- The pivot of a safety valve's hand lever.
- Datum: outer face of the first lever cheek. The cheeks are 2 mm thick with 4.2 mm holes; the second one's outer face is at 14.6 mm.
- Between them is a lug 10 mm wide with a 4.1 mm hole.
- Worst load, across the pin: 850 N, when someone heaves on the lever and the valve is stuck.
- The lever turns about 23° and must not be pinched.
- The pin must come out for service, but only after a 0.7 mm seal wire is cut.
- Damp, warm air; no lubrication. One per valve, 8,000 a year.

Steel could rust fast in the lug and nobody will oil it, so I turn the pin from 8 mm phosphor bronze rod, down to 4 mm in diameter behind the head.

In double shear it carries 850 / (2 × 12.6) = 34 MPa. Bending governs: 425 N × (6.3 − 2.5) mm = 1,615 N·mm, about 260 MPa if the lug bears evenly. The rod should therefore be hard drawn.

A round head, 7 mm across, holds one side. On the other a groove 3.2 mm in diameter takes a standard E-clip. It starts 15 mm from the head, which leaves the 14.6 mm lever 0.4 mm of end play.

Beyond the groove the pin runs on to 18.5 mm, with a 1 mm cross hole at 17 mm. With the seal wire through it, the pin cannot be drawn out even if the clip is taken off.

The part in CadQuery (millimetres):

```python
"""Lever pin. A clip holds it, and the seal's wire runs through its end: lever and cap come off only when that is cut."""

import cadquery as cq

PIVOT_D = 4
PIVOT_GRIP = 15
PIVOT_L, PIVOT_WIRE, PIVOT_WIRE_HOLE = 18.5, 17, 1
CLIP_BORE = 3.2
CLIP_T = 0.6

pin = (
    cq.Workplane("XZ")
    .moveTo(0, 0.6 * PIVOT_D)
    .radiusArc((0.875 * PIVOT_D, 0), 0.94 * PIVOT_D)
    .lineTo(PIVOT_D / 2, 0)
    .lineTo(PIVOT_D / 2, 0.3 - PIVOT_L)
    .lineTo(PIVOT_D / 2 - 0.3, -PIVOT_L)
    .lineTo(0, -PIVOT_L)
    .close()
    .revolve(360, (0, 0, 0), (0, 1, 0))
)

clip_groove = (
    cq.Workplane("XY", origin=(0, 0, -PIVOT_GRIP))
    .circle(PIVOT_D / 2 + 1)
    .circle(CLIP_BORE / 2)
    .extrude(-(CLIP_T + 0.05))
)

wire_hole = (
    cq.Workplane("XZ", origin=(0, 0, -PIVOT_WIRE))
    .circle(PIVOT_WIRE_HOLE / 2)
    .extrude(PIVOT_D, both=True)
)

result = pin.cut(clip_groove).cut(wire_hole)
```
